A palletizing robot stands on a welded pedestal with four upright posts, and we need 1,600 posts a year. Measured from its lower end, each post stands on a 20 mm foot plate and carries a top plate at 1,150 mm; two rails of 150 mm square section are welded to adjacent faces over the top 150 mm, two 10 mm gussets, 130 mm high, stand at the foot against the other two faces, and the foot plate closes the lower end. Over the bore, the top plate has two 30 mm holes and one of 8 mm, and the mounting pad welded on it has two M24 threads and a 20 mm hole, all right through; the robot's base is later bolted down over them. In an emergency stop the robot pushes the top of a post sideways with up to 35 kN in any direction, while up to 70 kN acts along it; the hall is dusty and is hosed down.

The sideways push governs. The rails hold the top and the anchored plate holds the foot, so 1,000 mm of post bends in an S and each end sees 35 kN x 0.5 m = 17.5 kN m.

I take 150 mm square tube with a 6 mm wall, whose faces match the rails. Its second moment is about 11.5 million mm⁴. With the push along the diagonal, the rounded corner lies 101 mm from the neutral axis and sees 17.5 million x 101 / 11.5 million = 154 MPa, against 235 for S235. The 70 kN along the post adds only 21 MPa.

The tube is sawn to 1,150 mm, and both ends get a 0.5 mm chamfer. The wall has no vent, as the holes in the top plate and the pad let the air out during welding. A 6 mm hole in the wall would stay open, and hose water would run in, stand on the foot plate and rust the post from inside, where it is stressed most.

CAD program (CadQuery, mm):

```python
"""Pedestal post."""

import cadquery as cq

PEDESTAL_H = 1205
EDGE_BREAK = 0.5
LEG, LEG_WALL, LEG_R = 150, 6, 12
FOOT_T = 20
TOP_T = 10
PAD_T = 25

LEG_L = PEDESTAL_H - PAD_T - TOP_T - FOOT_T

w = LEG
h = LEG
length = LEG_L

outside = (
    cq.Workplane("XY")
    .box(w, h, length, centered=(True, True, False))
    .edges("|Z")
    .fillet(LEG_R)
)
bore = (
    cq.Workplane("XY")
    .box(w - 2 * LEG_WALL, h - 2 * LEG_WALL, length, centered=(True, True, False))
    .edges("|Z")
    .fillet(LEG_R - LEG_WALL)
)

# No vent in the wall: the air leaves through top plate and pad while the post is welded shut
tube = (
    cq.Workplane("XY")
    .box(w, h, length, centered=(True, True, False))
    .faces("|Z")
    .edges()
    .chamfer(EDGE_BREAK)
    .intersect(outside)
    .cut(bore)
)

result = tube
```
